Please design the worm for a pad drive. It sits on a motor's 2.3 mm shaft and runs at 7,400 rpm in both directions.

Datum: the shaft's axis; z = 0 is its point nearest the worm wheel's axis, and +z points away from the motor.
- Motor: its shaft ends at z 4.1. Its front boss ends at z −14.7.
- Worm wheel: acetal, 46 teeth, module 0.6, axis 17.3 mm away, 5 mm wide. One turn of the worm moves it by one tooth. Right-hand thread.
- Ball bearing: 3 x 7 x 3 mm, from z 8.5 to 11.5; its inner ring is 4.3 mm across. It takes all thrust, both ways, because the motor floats.
- Room: radius 5.3 to z 7, then 2.9 to z 13.6, apart from the bearing's seat.

Torque is 12 mN·m rated and 19 at the peak, with 32 N of thrust. With the motor off, a load on the wheel must not turn the worm. We use 100,000 a year.

The wheel must not drive the worm backwards, so the lead angle has to be small. A single start of module 0.6 on a 7 mm pitch diameter gives 4.9°. That holds if the friction coefficient is above tan 4.9° x cos 20° = 0.08; greased brass on acetal is near this, so it must be tested.

Free-cutting brass C360 is turned from bar. Thread and journal are cut in one chucking, so they run true to each other; the bore is then reamed with the thread held in soft jaws.

The thread is 12 mm long and 8.2 mm across, longer than the contact needs. The reamed bore is 10 mm deep and 0.02 mm under the shaft's size, for a press fit. It leaves 1.6 mm of brass under the thread's root.

Beyond the thread a 4.2 mm neck ends in a shoulder at z 8.5 that touches only the bearing's inner ring. A groove of 1.9 mm diameter behind the bearing takes an E-clip. Shoulder and clip together pass on thrust in both directions.

CAD program (build123d, mm):

```python
"""Worm."""

import functools
import math
from build123d import *

WORM_M = 0.6
WORM_PD = 7
WORM_L = 12
WORM_BACKLASH = 0.12
WORM_LEAD = math.pi * WORM_M
MOTOR_SHAFT_D = 2.3
JOURNAL_FIT = 0.005  # k5 in the bearings' bores
TIP_BEARING = (3, 7, 3, 4.3)
WORM_NECK_D, WORM_BORE_L, WORM_TIP = 4.2, 10, (8.5, 13)  # from the worm's middle: the tip bearing's shoulder, the end
CLIP_GROOVE = 1.9
CLIP_T = 0.5


def slope(degrees):
    return math.tan(math.radians(degrees))


def turned(points, mode=Mode.ADD):
    """An outline of (radius, z), revolved about z."""
    with BuildSketch(Plane.XZ) as s:
        Polygon(*points, align=None)
    revolve(s.sketch, Axis.Z, mode=mode)


@functools.cache
def make_worm():
    """Single start, right hand, about z; at z = 0 its groove faces +x. The motor's shaft is pressed in to the end of the reamed bore."""
    r, root = WORM_PD / 2 + WORM_M, WORM_PD / 2 - 1.25 * WORM_M
    (shoulder, end), neck, journal, mouth, hole = WORM_TIP, WORM_NECK_D / 2, (TIP_BEARING[0] + JOURNAL_FIT) / 2, -WORM_L / 2, MOTOR_SHAFT_D / 2 - 0.01
    clip, floor, drill = shoulder + TIP_BEARING[2], mouth + WORM_BORE_L, hole - 0.09
    half = lambda radius: (WORM_LEAD + WORM_BACKLASH) / 4 + (radius - WORM_PD / 2) * slope(20)
    with BuildPart() as groove:
        with BuildSketch(Plane.XZ):
            Polygon((root, -half(root)), (r + 0.2, -half(r + 0.2)), (r + 0.2, half(r + 0.2)), (root, half(root)), align=None)
        sweep(path=Edge.make_helix(WORM_LEAD, WORM_LEAD, WORM_PD / 2), is_frenet=True)
    with BuildPart() as p:
        Cylinder(r, WORM_L, rotation=(0, 0, 100))
        for k in range(-5, 5):
            add(Pos(0, 0, k * WORM_LEAD) * groove.part, mode=Mode.SUBTRACT, clean=False)
        turned([(0, -mouth), (neck, -mouth), (neck, shoulder), (journal, shoulder), (journal, clip), (CLIP_GROOVE / 2, clip), (CLIP_GROOVE / 2, clip + CLIP_T + 0.05),
                (journal, clip + CLIP_T + 0.05), (journal, end - 0.3), (journal - 0.3, end), (0, end)])
        turned([(0, mouth), (hole + 0.35, mouth), (hole, mouth + 0.35), (hole, floor), (drill, floor), (drill, floor + 0.6), (0, floor + 0.6 + drill / slope(59))], Mode.SUBTRACT)
    return p.part


result = make_worm()
```
